Every finger joint of a prosthetic hand needs something that ties its two links together and bends with them. Measured from the joint's axis, both links are alike:

- A clamped bed begins 2 mm out, 1 mm deep before the cap squeezes it by 0.15 mm. It is at least 14.6 mm wide at its far end, 12.7 mm out.
- A 3 mm peg stands at 8.6 mm.
- From 7.3 to 9.7 mm, the cap's teeth fill the bed beyond 4.6 mm from the centre line.
- Nearer the axis, rollers take all compression, also from 4.6 mm outward.

The joint bends 90 degrees one way, a million times. A handle may pull the links apart with 28 N. There are eight joints to a hand, so 640 a year, and sweat must not harm it.

Only 4 mm lies free between the two beds. The beds turn about the axis midway, so at 90 degrees the strip bends to a radius of 2 / tan 45° = 2 mm at most, which would stretch the face of a solid 1 mm plastic strip by at least 0.5 / 2 = 25% each time. Polyester fabric coated with urethane does it: the fabric carries the pull near the middle of the thickness, and the soft coating takes the stretch. The urethane must be of the ether type, because warm sweat slowly breaks down the ester type.

The strip is 1 mm thick and 25 mm long, cut flat by laser, with no tool to make. Its waist is 8.6 mm wide and passes between the rollers. At each end it widens to 14 mm, and these ears catch behind the cap's teeth. A 3 mm hole drops over each peg, so peg, ears and squeeze share the pull.

The weakest section is beside the hole: 28 / (8.6 - 3) = 5 MPa. Corners are rounded by 0.3 mm. Both ends are the same, so it can't be fitted the wrong way round. Its bending life is to be tested.

The part in build123d (millimetres):

```python
"""Ligament."""

import math
from build123d import *

PLAY = 0.3
LIGAMENT_W = 14
LIGAMENT_WAIST = 8.6
LIGAMENT_T = 1
LIGAMENT_R = 2
LIGAMENT_EAR = 9.7
LIGAMENT_ARM = 12.5
PEG_D = 3
PEG_Z = 8.6
SUBTRACT = Mode.SUBTRACT


def tan(angle):
    return math.tan(math.radians(angle))


def block(x0, x1, y0, y1, z0, z1):
    return Solid.make_box(abs(x1 - x0), abs(y1 - y0), abs(z1 - z0), Plane((min(x0, x1), min(y0, y1), min(z0, z1))))


def ligament_blank():
    """The hinge of a finger joint, cut from urethane belting with a polyester fabric in it: a waist, and two ears and a hole at each end."""
    with BuildSketch() as blank:
        Rectangle(LIGAMENT_W, 2 * LIGAMENT_ARM)
        with GridLocations(LIGAMENT_W + LIGAMENT_WAIST, 0, 2, 1):
            Rectangle(LIGAMENT_W, 2 * LIGAMENT_EAR, mode=SUBTRACT)
        fillet(blank.vertices(), PLAY)
        with GridLocations(0, 2 * PEG_Z, 1, 2):
            Circle(PEG_D / 2, mode=SUBTRACT)
    return blank.face()


bend = 0

flat, start = Solid.extrude(Plane.XZ.offset(-LIGAMENT_T / 2) * ligament_blank(), (0, -LIGAMENT_T, 0)), LIGAMENT_R * tan(bend / 2)
with BuildPart() as ligament:
    add([Rot(turn, 0, 0) * (flat & block(-10, 10, -1, 1, way * start, way * 20)) for turn, way in ((0, -1), (bend, 1))])
    if bend:
        with BuildSketch(Plane.XY.offset(-start)):
            Rectangle(LIGAMENT_WAIST, LIGAMENT_T)
        revolve(axis=Axis((0, -LIGAMENT_R, -start), (1, 0, 0)), revolution_arc=bend)

result = ligament.part
```
